Datum: elbow axis on the link's machined face; x away from the shoulder, z outward.
- Covers the belt drive on the side of a robot's link; comes off for belt work.
- Face: from x −280 to a half round of R64 about the axis. Back edge at y 62 to 64; front edge at y −8 at the narrow end, falling to −64 at the axis.
- Eight M4 threads: (−269, 50), (−269, 3), (−232, 14), (−140, 56), (−140, −39), (−75, 57), (−75, −48), (60, 0).
- A 3 mm foam gasket seals it, best squeezed to 2 mm.
- Inside: two Ø42 pulleys at (0, 0) and (−177, 15), 35 mm high with their screws. Round the first, a Ø107 reducer, 15 mm high with its screws; round the second, a motor plate of 95 × 68 mm, 8 mm high with its screws; its tab, between the two runs of the belt, is 18 mm high.
- Load: 20 mbar of air inside, about 70 N. Splashes; 20 K of warming.
- In view of clients, so smooth.
- 60 a year.

A smooth double-curved shell at 60 a year does not pay for a mould, so it is printed in tough resin, sanded and painted. The wall is 3 mm. The dome rises 42 mm over the pulleys and runs down low at the narrow end. Under it stay at least 6 mm above the pulley screws.

Plain screws would crush either the foam or the plastic. Shoulder screws seat on the metal instead: a 5 mm long shoulder takes 2 mm of foam and a 3 mm plastic floor. The holes are Ø6.1 round a Ø5 shoulder, so the cover can float 0.55 mm for printing error and warming.

Each screw stands in a well, 9.6 mm wide, that reaches down to this floor. The four wells in the steep flanks open outward; closed ones would leave a thin lip there. Three ribs tie the wells at the narrow end to the shell. The long piece is printed turned 20° in plan.

The part in build123d (millimetres):

```python
"""Near arm cover. Built with the elbow axis at x = 560 and the rim on z = 0, which is 2 mm off the link's face; then turned -20 degrees about the origin."""

import math
from bisect import bisect
from collections import namedtuple
from functools import cache
from itertools import accumulate
from build123d import *

ARM_LONG = 560
FORE_LONG = 515
QUARTER = 6.35  # 1/4-20 UNC, the camera thread of ISO 1222
PITCH = {3: 0.5, 4: 0.7, 5: 0.8, 6: 1, QUARTER: 1.27, 8: 1.25, 10: 1.5, 20: 2.5}
UP = Rot(0, 0, 0)
Facing = namedtuple("Facing", "name z x0 x1 y0 y1 stock shoulder", defaults=(7, False))  # a shoulder stands at x0
Seat = namedtuple("Seat", "name d top floor lead at", defaults=(0, (0, 0)))
Holes = namedtuple("Holes", "name points z d depth kind through", defaults=("drill", False))  # kind: drill, flat, tap or ream
Slot = namedtuple("Slot", "name runs width top floor")


def ring(pcd, count, start=0.5):
    """Points on a pitch circle; the first lies start pitches from +x."""
    return [(pcd / 2 * math.cos(a := math.tau * (k + start) / count), pcd / 2 * math.sin(a)) for k in range(count)]


def shifted(points, x, y=0):
    return [(u + x, v + y) for u, v in points]


COLUMN_COVER = [(-140, -24, 78, 17, 2), (-105, -29, 86, 25, 2.4), (-70, -41, 85, 31, 2.5), (-35, -62, 79, 35, 2.4), (71, -71, 71, 35, 2.2)]
COLUMN_COVER_SCREWS = [(64, -17), (-110, -9), (-98, 73)]
ARM_COVER = [(281, -6, 61, 7, 4), (298, -14, 61, 8, 3.6), (311, -20, 62, 17, 3.2), (333, -28, 62, 22, 2.8), (348, -32, 62, 35, 2.6), (362, -35, 62, 41, 2.6),
             (385, -40, 62, 42, 2.6), (480, -54, 63, 42, 2.6), (ARM_LONG + 64, -64, 64, 42, 2.4)]
ARM_COVER_SCREWS = [(291, 50), (291, 3), (328, 14), (420, 56), (420, -39), (485, 57), (485, -48), (ARM_LONG + 60, 0)]
WRIST_NOSE = FORE_LONG + 6
WRIST_COVER = [(365, -43, 43, 32, 3.6), (400, -44, 44, 32, 3.6), (470, -44, 44, 32, 3.6), (WRIST_NOSE + 45, -45, 45, 32, 4)]
WRIST_COVER_SCREWS = [(x, s * y) for x, y in ((378, 36), (430, 38), (486, 38)) for s in (1, -1)] + shifted(ring(82, 12, -1)[:3], WRIST_NOSE)


def broken(points):
    """A profile of (r, z) in which (r, z, c) is a corner with a chamfer c."""
    out = []
    for before, (r, z, *c), after in zip(points[-1:] + points, points, points[1:] + points[:1]):
        out += [(r + (p[0] - r) * (f := c[0] / math.dist(p[:2], (r, z))), z + (p[1] - z) * f) for p in (before, after)] if c else [(r, z)]
    return out


def spun(points):
    return Solid.revolve(Face(Wire.make_polygon([(r, 0, z) for r, z in broken(points)])), 360, Axis.Z)


def band(bore, d, z0, z1, edge=0):
    """The profile of a ring, or of a disc if the bore is 0."""
    c = (edge,) if edge else ()
    return [(bore / 2, z0), (d / 2, z0, *c), (d / 2, z1, *c), (bore / 2, z1)]


def outline(points, radius=0):
    face = Face(Wire.make_polygon(points))
    face = face if face.normal_at().Z > 0 else Face(Wire.make_polygon(points[::-1]))
    return face.fillet_2d(radius, face.vertices()) if radius else face


def oblong(x0, x1, y0, y1):
    return [(x0, y0), (x1, y0), (x1, y1), (x0, y1)]


def prism(points, z0, z1, radius=0):
    return Solid.extrude(Pos(0, 0, z0) * outline(points, radius), (0, 0, z1 - z0))


def hole_tool(holes):
    r, z, point = holes.d / 2, holes.z, math.tan(math.radians(31))
    if holes.through or holes.kind == "flat":
        return spun(band(0, holes.d, z - holes.depth, z))
    if holes.kind == "drill":
        return spun([(0, z), (r, z), (r, z - holes.depth), (0, z - holes.depth - r * point)])
    d, deep = pilot(holes)
    return spun([(0, z), (r, z), (r, z - holes.depth), (d / 2, z - holes.depth), (d / 2, z - deep), (0, z - deep - d / 2 * point)])


def pilot(holes):
    """Diameter and depth of the drill that goes before a tap or reamer."""
    if holes.kind == "tap":
        return round(holes.d - PITCH[holes.d] + 0.001, 1), holes.depth + 2 * PITCH[holes.d]
    return (holes.d - 0.2, holes.depth + 1) if holes.kind == "ream" else (holes.d, holes.depth)


def machine(cuts, side=UP):
    """Takes faces, seats, slots and holes off one side of the open part."""
    for cut in cuts:
        if isinstance(cut, Facing):
            tools = [prism(oblong(*cut[2:6]), cut.z, cut.z + cut.stock)]
        elif isinstance(cut, Seat):
            r = cut.d / 2
            mouth = [(r, cut.top - cut.lead), (r + cut.lead, cut.top)] if cut.lead else [(r, cut.top)]
            tools = [Pos(*cut.at) * spun([(0, cut.floor), (r, cut.floor), *mouth, (0, cut.top)])]
        elif isinstance(cut, Slot):
            with BuildSketch(Plane.XY.offset(cut.floor)) as slots:
                for a, b in cut.runs:
                    SlotCenterPoint((Vector(a) + Vector(b)) / 2, b, cut.width)
            tools = [Solid.extrude(face, (0, 0, cut.top - cut.floor)) for face in slots.sketch.faces()]
        else:
            tools = [Pos(*p) * hole_tool(cut) for p in cut.points]
        add([side * tool for tool in tools], mode=Mode.SUBTRACT)


def section(x, y0, y1, z0, z1, n, mid, slope, side):
    """The outline across X at x: y0 to y1 wide at height mid, z0 to z1 high. n: 2 an ellipse, 6 nearly square. Both halves lean in by slope."""
    y, half, edges = (y0 + y1) / 2, (y1 - y0) / 2, []
    for high in (z1 - mid, z0 - mid):
        lean = min(slope * abs(high), 0.6 * half)
        turns = [k * math.pi / 400 for k in range(401)]
        rise = [abs(math.sin(t)) ** (2 / n) if 0 < k < 400 else 0 for k, t in enumerate(turns)]
        fine = [Vector(x, y + (half - lean * r) * math.copysign(abs(math.cos(t)) ** (2 / n), math.cos(t)), mid + high * r) for t, r in zip(turns, rise)]
        run = [0, *accumulate((b - a).length for a, b in zip(fine, fine[1:]))]
        spots = [(bisect(run, s := run[-1] * k / 12) - 1, s) for k in range(1, 12)]
        points = [fine[0], *(fine[i] + (fine[i + 1] - fine[i]) * ((s - run[i]) / (run[i + 1] - run[i])) for i, s in spots), fine[-1]]
        ways = [Vector(0, -lean, sign * high).normalized() * (run[-1] / 12) for sign in (1, -1)]
        edges.append(Edge.make_spline(points, ways, parameters=list(range(13)), scale=False))
    return Wire([edges[0], Edge.make_line((x, y0, mid), (x, y1, mid))] if side else edges)


def rounded(row, depth, how):
    """Rows that close an end over depth: a "dome", a barrel about "z", or "flat" with an edge of that radius."""
    x, y0, y1, z0, z1, n, mid = row
    y, out = (y0 + y1) / 2, []
    for f in (0.12, 0.2, 0.3, 0.4, 0.5, 0.6, 0.7, 0.8, 0.87, 0.93, 0.97, 0.99, 1):
        fy, fz = {"dome": (f, f), "z": (f, 1 - (1 - f) ** 4 * 1.3), "flat": (1, 1)}[how]
        edge = abs(depth) * (1 - f) * (how == "flat")
        out.append((x + depth * (1 - math.sqrt(1 - f * f)), y + (y0 - y) * fy + edge, y + (y1 - y) * fy - edge, mid + (z0 - mid) * fz + edge, mid + (z1 - mid) * fz - edge, n, mid))
    return out


def even(rows, step=15):
    """Rows at even steps, on curves that pass through the given ones and never overshoot them."""
    steps = [math.hypot(b[0] - a[0], max(abs(v - u) for u, v in zip(a[1:5], b[1:5]))) for a, b in zip(rows, rows[1:])]
    rates = [[(v - u) / h for u, v in zip(a, b)] for a, b, h in zip(rows, rows[1:], steps)]
    slopes = [rates[0], *([2 * p * q / (p + q) if p * q > 0 else 0 for p, q in zip(a, b)] for a, b in zip(rates, rates[1:])), rates[-1]]
    out, count = [], min(max(round(sum(steps) / step), 20), 600 // step)
    for i in range(count):
        s, k = i * sum(steps) / (count - 1), 0
        while k < len(steps) - 1 and s > steps[k]:
            s, k = s - steps[k], k + 1
        t, h = s / steps[k], steps[k]
        out.append([(1 + 2 * t) * (1 - t) ** 2 * a + t * (1 - t) ** 2 * h * p + t * t * (3 - 2 * t) * b + t * t * (t - 1) * h * q
                    for a, b, p, q in zip(rows[k], rows[k + 1], slopes[k], slopes[k + 1])])
    return out


def laid(rows, wall, start, end, step):
    if wall:
        near = [(rows[max(k - 1, 0)], rows[min(k + 1, len(rows) - 1)]) for k in range(len(rows))]
        rows = [(r[0], *(r[i] + wall * math.hypot(1, (b[i] - a[i]) / (b[0] - a[0])) * (1 if i % 2 else -1) for i in range(1, 5)), *r[5:]) for r, (a, b) in zip(rows, near)]
    for sign, how in ((1, start), (-1, end)):
        if how:
            first, rest = (rows[0], rows[1:]) if sign > 0 else (rows[-1], rows[-2::-1])
            rows = (rounded((first[0] + sign * wall, *first[1:]), sign * max(how[0] - wall, 1), how[1]) + rest)[::sign]
    return even(rows, step)


def body(rows, wall=0, start=None, end=None, side=0, step=15):
    """A smooth solid along X through rows (x, y0, y1, z0, z1, n, mid). With wall: the room inside. With side: only what lies above mid."""
    rows = [(*r[:6], r[6] - side * bool(wall)) for r in laid(rows, wall, start, end, step)]
    near = [(rows[max(k - 1, 0)], rows[min(k + 1, len(rows) - 1)]) for k in range(len(rows))]
    steep = [min(math.hypot(1, max(abs(b[1] - a[1]), abs(b[2] - a[2])) / (b[0] - a[0])), 4) for a, b in near]
    return Solid.make_loft([section(*r, math.tan(math.radians(1.5)) * s, side) for r, s in zip(rows, steep)])


Cover = namedtuple("Cover", "rows start end wall screws ribs flank_screws step", defaults=((), 15))
COLUMN_SHELL = Cover(COLUMN_COVER, (5, "flat"), (71, "dome"), 3, COLUMN_COVER_SCREWS, [(COLUMN_COVER_SCREWS[1], -90), (COLUMN_COVER_SCREWS[2], 90)])
ARM_SHELL = Cover(ARM_COVER, (4, "flat"), (64, "dome"), 3, ARM_COVER_SCREWS, [(ARM_COVER_SCREWS[0], 180), (ARM_COVER_SCREWS[1], 180), (ARM_COVER_SCREWS[2], -90)], ARM_COVER_SCREWS[3:7], 8)
WRIST_SHELL = Cover(WRIST_COVER, (9, "flat"), (45, "dome"), 2.5, WRIST_COVER_SCREWS, [], WRIST_COVER_SCREWS[:6])
SHELLS = {"column": COLUMN_SHELL, "arm": ARM_SHELL, "wrist": WRIST_SHELL}
WELL, WELL_BOSS, WELL_FLOOR, WELL_FOOT = 9.6, 11.8, 3, 9
WELL_HOLE = 6.1
SLEW = 20  # the long covers are grown on the slant


def wells(shell, d):
    """The wells' outlines. Those in the steep flanks open outward, so that no thin lip is left beside them."""
    with BuildSketch() as plan:
        for x, y in shell.screws:
            if (x, y) in shell.flank_screws:
                SlotCenterPoint((x, y + math.copysign(WELL, y)), (x, y), d)
            else:
                with Locations((x, y)):
                    Circle(d / 2)
    return plan.sketch


@cache
def near_cover(name):
    """A domed shell on z = 0; each screw has a well down to the rim, and its shoulder takes the preload to the casting."""
    shell = SHELLS[name]
    rows = [(x, y0, y1, -high, high, n, -1) for x, y0, y1, high, n in shell.rows]
    with BuildPart() as room:
        add(body(rows, shell.wall, shell.start, shell.end, side=1, step=shell.step))
        extrude(Pos(0, 0, -60) * wells(shell, WELL_BOSS), 120, mode=Mode.SUBTRACT)
        for boss, toward in shell.ribs:
            with Locations(Pos(*boss) * Rot(0, 0, toward) * Pos(25, 0)):
                Box(50, shell.wall, 120, mode=Mode.SUBTRACT)
    with BuildPart() as part:
        add(body(rows, 0, shell.start, shell.end, side=1, step=shell.step))
        add(room.part, mode=Mode.SUBTRACT)
        split(bisect_by=Plane.XY)
        with Locations(*shell.screws):
            Cylinder(WELL_FOOT / 2, WELL_FLOOR + 1, align=(Align.CENTER, Align.CENTER, Align.MIN))
        extrude(Pos(0, 0, WELL_FLOOR) * wells(shell, WELL), 60, mode=Mode.SUBTRACT)
        machine([Holes("screws", shell.screws, WELL_FLOOR, WELL_HOLE, WELL_FLOOR, through=True)])
    return part.part


cover = near_cover("arm")
by = -SLEW

with BuildPart() as part:
    add(cover, rotation=(0, 0, by))

result = part.part
```
